- The first housing of a diaphragm valve that feeds a lifting cylinder. It holds the inlet seat and passes air to the outlet.
- Datum: the valve block's flat face; the valve's axis is square to it.
- In the block: a Ø14 supply chamber on the axis and a Ø8 outlet port 16 mm off it, both with O-rings; four M4 threads evenly spaced on a 51 mm circle, with the outlet port midway between two of them.
- A poppet with a Ø9.9 rubber face closes against the seat, 1 mm inside the chamber. Its sealed tail is Ø7, and supply pressure must not push it either way.
- A Ø4.5 vent tube passes through the seat to the poppet.
- On the far side a diaphragm is clamped over a 42 mm room. Its Ø30 × 2 washer lies against it inside the body and must stop on metal after 1 mm. A nut and stud reach 4.5 mm further.
- Air: up to 0.6 MPa. 60 a year.

Supply pressure cancels on the poppet if the seat is as wide as its tail, so the inlet bore is 7 mm. Its lip stands 1 mm out of the face and is only 0.25 mm wide, so light force seals it on rubber. Around the vent tube 23 mm² stay open for air.

The body is 60 mm across and 20 mm long. From the diaphragm's side it is bored 42 mm wide and 3 mm deep, then 26 mm wide down to 10 mm from the block. The step is the stop: the 2 mm washer has 1 mm to go and lands on a ring 1.5 mm wide. The stud and nut below it stay clear.

The Ø8 outlet, 16 mm off the axis, cuts through that step. Air therefore still passes when the washer lies on it.

Turning from aluminium bar keeps seat, step and bores on one axis. Four 4.3 mm holes take the screws.

The model, in CadQuery:

```python
"""Valve body. The outlet cuts through the ledge, so the air passes while the diaphragm's washer lies on it."""

import cadquery as cq

GALLERY_D = 8
OUTPUT_Y = 16
VALVE_D = 60
VALVE_BODY_L = 20
VALVE_ROOM = 42
OUTPUT_ROOM = 10
VALVE_PCD = 51
VALVE_LIFT = 1
SPOOL_WASHER = 2
LEDGE_BORE = 26
SEAT_BORE = 7
SEAT_TIP = 7.5
SEAT_HIGH = 1
LEDGE_Z = VALVE_BODY_L - SPOOL_WASHER - VALVE_LIFT
SCREW_HOLE_D = 4.3
EDGE = 0.5

# Points (radius, z)
VALVE_BODY_OUTSIDE = [
    (SEAT_TIP / 2, -SEAT_HIGH),  # with the inlet's lip
    (SEAT_TIP / 2 + SEAT_HIGH, 0),
    (VALVE_D / 2 - EDGE, 0),
    (VALVE_D / 2, EDGE),
    (VALVE_D / 2, VALVE_BODY_L - EDGE),
    (VALVE_D / 2 - EDGE, VALVE_BODY_L),
]
VALVE_BODY_INSIDE = [
    (VALVE_ROOM / 2 + EDGE, VALVE_BODY_L),
    (VALVE_ROOM / 2, VALVE_BODY_L - EDGE),
    (VALVE_ROOM / 2, LEDGE_Z),
    (LEDGE_BORE / 2 + EDGE, LEDGE_Z),
    (LEDGE_BORE / 2, LEDGE_Z - EDGE),
    (LEDGE_BORE / 2, VALVE_BODY_L - OUTPUT_ROOM),
    (SEAT_BORE / 2, VALVE_BODY_L - OUTPUT_ROOM),
    (SEAT_BORE / 2, -SEAT_HIGH),
]

top = cq.Workplane("XY", origin=(0, 0, VALVE_BODY_L))

body = (
    cq.Workplane("XZ")
    .polyline(VALVE_BODY_OUTSIDE + VALVE_BODY_INSIDE)
    .close()
    .revolve(360, (0, 0, 0), (0, 1, 0))
    # valve screws
    .copyWorkplane(top)
    .polarArray(VALVE_PCD / 2, 45, 360, 4)
    .hole(SCREW_HOLE_D)
    # outlet
    .copyWorkplane(top)
    .pushPoints([(-OUTPUT_Y, 0)])
    .hole(GALLERY_D)
)

result = body
```
